This deck is the hip frame of a small two-legged classroom robot. Positions are from its middle, x sideways and y to the rear.
- Two hip servos stand upside down at x = ±27. Their cases, 23 mm fore and aft by 12.2 mm, pass through the deck; their ears rest on top, with M2 screws at y = ±14.
- Each leg turns about (±27, 5.4) and sweeps a radius of 28 mm just below the deck.
- Four M3 standoffs carry the upper deck at (±27.3, ±30.2).
- Two cells, 18.4 mm across and 68.5 mm long, lie fore and aft above the deck at x = ±10. Each must come out downwards, by hand.
- On each side a flat servo lead, 3.3 x 1.1 mm with its plug already on, passes the rear rim outside the leg's sweep and must stay put.
- One hip may carry 3.6 N and 0.18 N m.
- The works should stay visible. 2,000 a year.

About half of this deck is openings, so the acrylic left between them decides the shape. It is laser-cut from 3 mm clear sheet, which keeps the works in view and needs no tool for 2,000 pieces.

The cell window is 75 mm long and 38 mm wide at the front. Kept at 38 mm it would leave 1.75 mm beside the servo windows, so it narrows to 34 mm before reaching them and leaves 3.75 mm. A cell moved to the middle still has 7.8 mm on each side. The window's corners are rounded to 4.5 mm.

The servo windows are 23.3 x 12.5 mm, a close fit that locates the cases.

Each lead gets a keyhole in the rim. It enters edgewise through a 2.2 mm mouth, then turns in a 4.2 mm hole and can't slip back. At 33° from straight behind, the hole's edge is 28.8 mm from the hip axis, just outside the leg's sweep.

The outline is a 92 mm disc with flats at the sides.

CAD program (build123d, mm):

```python
"""Lower deck."""

from functools import cache
from build123d import *

SHEET = 3  # cast sheet
M3_HOLE = 3.2
M2_HOLE = 2.2
KEYHOLE_D, KEYHOLE_MOUTH, KEYHOLE_INSET = 4.2, 2.2, 3  # a keyhole in a plate's edge: a servo's flat lead goes in edgewise and stays
EAR_HOLES = 28
SERVO_WINDOW, SERVO_CORNER_R = (23.3, 12.5), 0.8
DECK_R = 46
LOWER_HALF_W = 42.3
POST_X, POST_Y = 27.3, 30.2
HIP_X = 27
CELL_WINDOW, CELL_WINDOW_R = (38, 75), 4.5
WAIST_W, WAIST_Y = 34, (-17.5, -12)  # the window narrows before it reaches the hip servos, and stays so to its rear end
DECK_KEYHOLE_ANGLE = 33  # from straight behind, outside the circle that a leg sweeps
POSTS = [(x, y) for y in (-POST_Y, POST_Y) for x in (-POST_X, POST_X)]
RIGHT, LEFT = SIDES = (-1, 1)
RISING = (Align.CENTER, Align.MIN)


def pair(x, y):
    return [(-x, y), (x, y)]


@cache
def keyhole():
    """A way for a servo's lead, rising from a plate's edge."""
    with BuildSketch() as way_in:
        Rectangle(KEYHOLE_MOUTH, KEYHOLE_INSET, align=RISING)
        with Locations((0, KEYHOLE_INSET)):
            Circle(KEYHOLE_D / 2)
    return way_in.sketch


def deck_keyhole(side):
    """On the lower deck's rim, with y toward its middle."""
    return Rot(0, 0, 180 - side * DECK_KEYHOLE_ANGLE) * Pos(0, -DECK_R)


width, length = CELL_WINDOW
with BuildPart() as deck:
    with BuildSketch():
        Circle(DECK_R)
        Rectangle(2 * LOWER_HALF_W, 3 * DECK_R, mode=Mode.INTERSECT)
        with Locations(*pair(HIP_X, 0)):
            RectangleRounded(*SERVO_WINDOW, SERVO_CORNER_R, rotation=90, mode=Mode.SUBTRACT)
            with GridLocations(0, EAR_HOLES, 1, 2):
                Circle(M2_HOLE / 2, mode=Mode.SUBTRACT)
        with Locations(*POSTS):
            Circle(M3_HOLE / 2, mode=Mode.SUBTRACT)
        with Locations(*map(deck_keyhole, SIDES)):
            add(keyhole(), mode=Mode.SUBTRACT)
    extrude(amount=SHEET)
    with BuildSketch() as window:
        half = [(width / 2, -length / 2), (width / 2, WAIST_Y[0]), (WAIST_W / 2, WAIST_Y[1]), (WAIST_W / 2, length / 2)]
        Polygon(*half, *[(-x, y) for x, y in reversed(half)], align=None)
        fillet(window.vertices(), CELL_WINDOW_R)
    extrude(amount=SHEET, mode=Mode.SUBTRACT)

result = deck.part
```
